Power cables enter a switchgear cabinet through its roof and leave through its floor. A plate covers each opening, and the installer makes the holes to suit the cables on site.
- Opening: 180 x 110 mm in flat steel sheet.
- The sheet has four M5 threads, 100 mm each side of the opening's middle along its length and 65 mm across it.
- Five single-core cables, up to 30 mm thick, pass through each plate. The three phases carry 341 A each at 50 Hz, and each core may have a hole of its own.
- The plate must be earthed by its screws, although the surfaces are painted.
- It must be workable with a hand drill or hole saw.
- Indoors, 0 to 40 °C, IP20.
- Yearly quantity: 1,000.

The current decides the material. A single core in its own hole through steel would magnetise the ring of metal round it and heat it at 341 A. Aluminium isn't magnetic, so each core can have its own hole. It also cuts easily with a hole saw.

The plate is 5052-H32 sheet, 2 mm thick, laser cut flat and powder coated. It is left blank, since the cable sizes are known only on site.

At 220 x 150 mm it laps the opening by 20 mm all round. The screws run down the middle of that lap, 10 mm from the plate's edge and 10 mm from the opening. The four holes are 5.5 mm for M5. Toothed washers under the bolt heads cut through the paint and earth the plate. The corners are rounded to 4 mm.

The part in FreeCAD (millimetres):

```python
"""Gland plate."""

import FreeCAD as App
import Part
from FreeCAD import Vector

CLEAR = {3: 3.2, 4: 4.5, 5: 5.5, 6: 7, 8: 9, 12: 13}  # holes for screws
PLATE_R = 4
GLAND_PLATE = (220, 150)
GLAND_T = 2
GLAND_SCREWS = [(x, y) for x in (-100, 100) for y in (-65, 65)]


def make_gland_plate():
    """Aluminium, so that single cores may pass through holes of their own."""
    width, height = GLAND_PLATE
    plate = Part.makeBox(width, height, GLAND_T, Vector(-width / 2, -height / 2, 0))
    corners = [
        e
        for e in plate.Edges
        if e.BoundBox.ZLength > GLAND_T / 2
    ]
    plate = plate.makeFillet(PLATE_R, corners)
    holes = [
        Part.makeCylinder(CLEAR[5] / 2, GLAND_T + 2, Vector(x, y, -1))
        for x, y in GLAND_SCREWS
    ]
    return plate.cut(holes)


result = make_gland_plate()
Part.show(result)
```
